- This part closes the underside of a micro servo, over its circuit board; 200,000 are needed a year, for dry indoor use.
- Datum: output axis x=y=0; z=0 at the base, below which nothing may stand out.
- Case above: 22.9×12.2 mm, x −6.2 to 16.7, lower face z 6.1; round locating holes 1.4 mm at (15.1, 4.5) and (−4.6, −4.5).
- Two 1.2×20 mm screws, heads 2.3×1.0 mm, enter from below at (15.1, −4.5) and (−4.6, 4.5); tips must end between z 20 and 21.5.
- Board: underside z 2.7, x −2.9 to 15.2, 9.5 mm wide. A 10 mm motor stands on it at x 11.25 and may sink 0.3 mm at most.
- Lead: flat, 3.75×1.25 mm, leaves at x −6.2 with its middle at z 2.1. A tongue 3.8 mm wide comes down to z 2.6 and must clamp it.

The cover is a shallow tray, injection moulded in ABS, with a 1.0 mm floor and 1.1 mm walls at the rim. The screws decide the corners. Recesses 1.3 mm deep take in the 1.0 mm heads and put the tips at z 21.3. Over each recess a corner post, 4.8 mm high and cut back beside the motor, takes the clamping force up to the rim. All four corners have the recess; two of them take screws.

The free corners carry hexagonal pegs, 1.43 mm over their corners, which crush in the 1.4 mm holes and centre the tray.

A small post at the motor end stops 0.2 mm below the board, so the motor cannot sink further than that. The walls are relieved round the motor's foot.

The lead leaves through a 4 mm notch with its floor at z 1.6. With the tongue at z 2.6, 1.0 mm is left for a 1.25 mm wire, a squeeze of a fifth.

The model, in CadQuery:

```python
"""Bottom cover."""

import math
import cadquery as cq

CASE_L, CASE_W, CASE_H = 22.9, 12.2, 28.5
OUTPUT_INSET = 6.2
CASE_X, FRONT, BACK = CASE_L / 2 - OUTPUT_INSET, -OUTPUT_INSET, CASE_L - OUTPUT_INSET
WALL = 1.0
CORNER_R = 0.3
ROOT_R = 0.25
EDGE_R = 0.15
LEAD_IN = 0.2
DRAFT = 0.5
PLAY = 0.2  # left free under the board
SEAM_Z = 6.1
DECK_Z = 17.0
THICK_WALL = 1.1  # the tray's walls at the rim, and the deck in the case above
CEILING_Z = DECK_Z - THICK_WALL
SCREW_INSET, POST_R, RECESS, RECESS_H = 1.6, 1.55, 2.9, 1.3
SCREW_HOLE = 1.3
CHANNEL_W = 1.0
PEG_H = 1.6
CRUSH = 0.015
WAIST = (DECK_Z - SEAM_Z) / 2
CORNER_MOUTH = SCREW_HOLE + 2 * WAIST * math.tan(math.radians(DRAFT))
NOTCH_W, PINCH_GAP = 4.0, 1.0  # the gap squeezes the lead by a fifth
MOTOR_ROOM_D = 10.35
LEDGE = 1.3
MOTOR_PINION = dict(module=0.2, teeth=10)
FIRST_WHEEL = dict(module=0.2, teeth=45)
THIRD_PINION = dict(module=0.25, teeth=9)
OUTPUT_GEAR = dict(module=0.25, teeth=37)
PIN_X = OUTPUT_GEAR["module"] * (OUTPUT_GEAR["teeth"] + THIRD_PINION["teeth"]) / 2
MOTOR_X = PIN_X + FIRST_WHEEL["module"] * (FIRST_WHEEL["teeth"] + MOTOR_PINION["teeth"]) / 2
MOTOR_FLATS = 8.0
CAN_L = 11.2
CAP_L = 1.2
BOARD_T = 0.8
BOARD_Z = CEILING_Z - CAN_L - CAP_L - BOARD_T
WIRE_D = 1.25
WIRE_Z = BOARD_Z - WIRE_D / 2
CORNER_X, CORNER_Y = CASE_L / 2 - SCREW_INSET, CASE_W / 2 - SCREW_INSET
SCREWS = [(CASE_X + side * CORNER_X, -side * CORNER_Y) for side in (1, -1)]
PEGS = [(x, -y) for x, y in SCREWS]


def lean(height, angle):
    return height * math.tan(math.radians(angle))


def peg():
    """A hexagonal peg along z. Its corners crush in the round hole, and so centre it without play."""
    return (
        cq.Workplane()
        .polygon(6, CORNER_MOUTH + 2 * CRUSH)
        .extrude(PEG_H, taper=DRAFT)
        .faces(">Z")
        .edges()
        .chamfer(LEAD_IN)
    )


def case_outline(inset=0.0):
    """The case in plan about its middle, drawn in at its ends and its sides."""
    return cq.Sketch().rect(CASE_L - 2 * inset, CASE_W - 2 * inset).vertices().fillet(CORNER_R).reset()


def room_plan(wall, inset):
    """The room in plan about the middle of the case, between the walls and four corner posts."""
    post = 2 * (SCREW_INSET + POST_R + inset)
    return (
        cq.Sketch()
        .rect(CASE_L - 2 * (wall + inset), CASE_W - 2 * (wall + inset))
        .rarray(CASE_L, CASE_W, 2, 2)
        .rect(post, post, mode="s")
        .reset()
        .vertices("not (<X or >X or <Y or >Y)")
        .fillet(POST_R + inset)
        .reset()
        .vertices("<X or >X or <Y or >Y")
        .fillet(CORNER_R)
        .reset()
    )


def case_room(z_open, z_shut, wall=WALL):
    """The drafted room between the walls and four corner posts, from its open side to its floor."""
    depth = z_open - z_shut
    return (
        cq.Workplane(origin=(CASE_X, 0, z_shut))
        .placeSketch(
            room_plan(wall, lean(depth, DRAFT)),
            room_plan(wall, 0).moved(cq.Location(cq.Vector(0, 0, depth))),
        )
        .loft(ruled=True)
        .faces("<Z")
        .edges()
        .fillet(ROOT_R)
    )


def corner_blocks(reach, z):
    """A rounded block around each corner of the case."""
    return (
        cq.Workplane(origin=(CASE_X, 0, z))
        .rarray(CASE_L, CASE_W, 2, 2)
        .rect(2 * reach, 2 * reach)
        .extrude(RECESS_H)
        .edges("|Z")
        .fillet(reach - SCREW_INSET)
    )


def motor_room(z_open, z_shut):
    """What the motor takes from the walls and the two posts beside it."""
    flats = cq.Workplane(origin=(MOTOR_X, 0, 0)).box(MOTOR_FLATS + 2 * LEAD_IN, CASE_W, 2 * CASE_H)
    return (
        cq.Workplane(origin=(MOTOR_X, 0, z_open))
        .circle(MOTOR_ROOM_D / 2)
        .extrude(z_shut - z_open, taper=DRAFT)
        .intersect(flats)
    )


def channel(x, y, z_open, z_shut):
    """The drafted opening between a corner hole and the motor's room."""
    towards_motor = cq.Plane(origin=(x, y, z_open), xDir=(MOTOR_X - x, -y, 0), normal=(0, 0, 1))
    return (
        cq.Workplane(towards_motor)
        .rect(POST_R, CHANNEL_W, centered=(False, True))
        .extrude(z_shut - z_open, taper=DRAFT)
    )


def lead_notch():
    return (
        cq.Workplane(origin=(FRONT, 0, SEAM_Z))
        .rect(3 * WALL, NOTCH_W)
        .extrude(WIRE_Z - PINCH_GAP / 2 - SEAM_Z, taper=DRAFT)
    )


# Tray
cover = (
    cq.Workplane(origin=(CASE_X, 0, SEAM_Z))
    .placeSketch(case_outline())
    .extrude(-SEAM_Z, taper=DRAFT)
    .faces("<Z")
    .edges()
    .fillet(EDGE_R)
    .cut(case_room(SEAM_Z, WALL, THICK_WALL))
)

# Corner recesses, two of them for the screw heads, with a wall over each
inside = cq.Workplane(origin=(CASE_X, 0, WALL)).placeSketch(case_outline(WALL / 2)).extrude(RECESS_H)
cover = cover.union(corner_blocks(RECESS + WALL, WALL).intersect(inside))
cover = cover.cut(corner_blocks(RECESS, 0))
cover = cover.cut(cq.Workplane().pushPoints(SCREWS).circle(SCREW_HOLE / 2).extrude(SEAM_Z))

# Room for the foot of the motor
cover = cover.cut(motor_room(SEAM_Z, BOARD_Z - PLAY))
cover = cover.cut(channel(*SCREWS[0], SEAM_Z, BOARD_Z - PLAY))

# Notch for the lead
cover = cover.cut(lead_notch())

# Stop under the motor end of the board, which keeps the motor's nose in its seat
cover = cover.union(
    cq.Workplane(origin=(BACK - WALL - LEDGE, 0, WALL)).box(
        LEDGE, WALL, BOARD_Z - PLAY - WALL, centered=(False, True, False)
    )
)

# Locating pegs
for x, y in PEGS:
    cover = cover.union(peg().translate((x, y, SEAM_Z)))

result = cover
```
